Above the door and mesh of an outdoor animal run, one horizontal member ties the front frame together and holds down the roof. Lengths are from the left stile's inner edge, heights down from the stiles' tops.

- Spans 636 mm between 16 mm thick stiles. Their mortises are 7.7 mm wide and 15.5 mm deep, open at the top and reaching 29.2 mm down.
- A 30 mm wide mullion comes up from below at 300.4 to 330.4 mm, its shoulder 30 mm down. Its tenon is 22 x 7.5 mm and 15 mm long.
- A roof batten is screwed to the back at 183 and 503 mm, 8.3 mm down; its 3.5 mm screws reach 12 mm in.
- The roof's underside clears the front top edge by 1.4 mm.
- The door's bolt can pass a 50 N outward push to this member through the mullion.
- Rain and frost. 5,000 a year.

The push near midspan decides the strength, and it falls where the mullion's mortise weakens the piece. I take spruce, 30 x 16 mm. With the mortise removed the section modulus is about 1,200 mm³, so 50 × 636/4 ÷ 1,200 = 6.6 MPa, which is low for softwood.

The mortise is 15.5 mm deep in the lower edge, with round ends that stay within the mullion's 30 mm width. The end tenons are 15 mm long and 7.5 mm thick. They are flush at the top, where the stiles' mortises are open, and cut back 4 mm below to hide the mortises' lower ends.

Two batten pilots enter the back face 12.7 mm deep and stop 3.3 mm short of the painted front.

The model, in OpenSCAD:

```openscad
/*
Run front top rail.

x runs from the left stile's inner edge, z up from the rail's lower edge, 30 mm below the stiles' tops; the back is at +y.
*/

$fn = 96;

STILE_W = 32;
RAIL_W = 30;
FRAME_T = 16;
EASE = 1;
TENON = 15;
TENON_T = 7.5;
MORTISE = 15.5;
SLOT = TENON_T + 0.2;  // the mortise's width: a glued fit on the mullion's tenon
// a tenon's edges are cut back, so that its rail covers the mortise's round ends
SHOULDER = 4;
RELIEF = 2.75;
NIP = 0.6;
PILOT = 2.3;
ROOF_L = 30;
TIP = 0.7;
BAY = 700;
DEPTH = 455;
RUN_H = 621;
SLOPE = 15;
TAN = tan(SLOPE);
SPAN = BAY - 2 * STILE_W;
RUN_PEAK = RUN_H + DEPTH / 2 * TAN;
DOOR_W = 300;
TALL_DOOR_H = 480;
LEAF_T = 1.2;
LEAF_GAP = 0.4;
GAP = 2 * LEAF_T + LEAF_GAP;
TRAY_H = 32;
HEADROOM = 2;
LOW_TRAY = 40;
TRAY_SLOT = TRAY_H + HEADROOM;
TALL_OPENING_H = TALL_DOOR_H + 2 * GAP;
FRONT_Z = LOW_TRAY + TRAY_SLOT;
RUN_TOP = FRONT_Z + RAIL_W + TALL_OPENING_H;
MULLION_X = SPAN - DOOR_W - 2 * GAP - RAIL_W;
FELT_T = 2;
RUN_DECK = [264, 746];
BATTEN_W = 18;
// through the batten into this rail
BATTEN_SCREWS = [-160, 160];
BATTEN_DROP = 14;
RUN_REACH = DEPTH / 2 - FRAME_T;
RUN_MIDDLE = FELT_T + RUN_DECK[1] / 2;  // of the run roof, from the left stile's outer edge
EPS = 0.01;

module rail() {
    rotate([90, 0, 90])
        linear_extrude(SPAN)
            offset(r = EASE) offset(delta = -EASE)
                translate([-FRAME_T / 2, 0])
                    square([FRAME_T, RAIL_W]);
}

// The lower edge of a tenon is cut back; the corner is relieved for the cutter.
module tenon() {
    rotate([90, 0, 0])
        linear_extrude(TENON_T, center = true)
            difference() {
                translate([-TENON, SHOULDER])
                    square([TENON + EPS, RAIL_W - SHOULDER]);
                translate([-RELIEF, SHOULDER])
                    circle(r = RELIEF);
            }
}

// The mullion's mortise; its round ends lie beyond start and end.
module doorway() {
    start = MULLION_X + SHOULDER + NIP;
    end = MULLION_X + RAIL_W - SHOULDER - NIP;
    translate([0, 0, -EPS])
        linear_extrude(MORTISE + EPS)
            hull()
                for (x = [start, end])
                    translate([x, 0])
                        circle(d = SLOT);
}

module pilots() {
    middle = RUN_MIDDLE - STILE_W;
    z = RUN_PEAK - RUN_REACH * TAN - RUN_TOP;
    for (x = BATTEN_SCREWS)
        translate([middle + x, FRAME_T / 2 + EPS, z - BATTEN_DROP])
            rotate([90, 0, 0])
                cylinder(d = PILOT, h = ROOF_L - BATTEN_W + TIP + EPS);
}

difference() {
    union() {
        rail();
        tenon();
        translate([SPAN, 0, 0])
            mirror([1, 0, 0])
                tenon();
    }
    doorway();
    pilots();
}
```
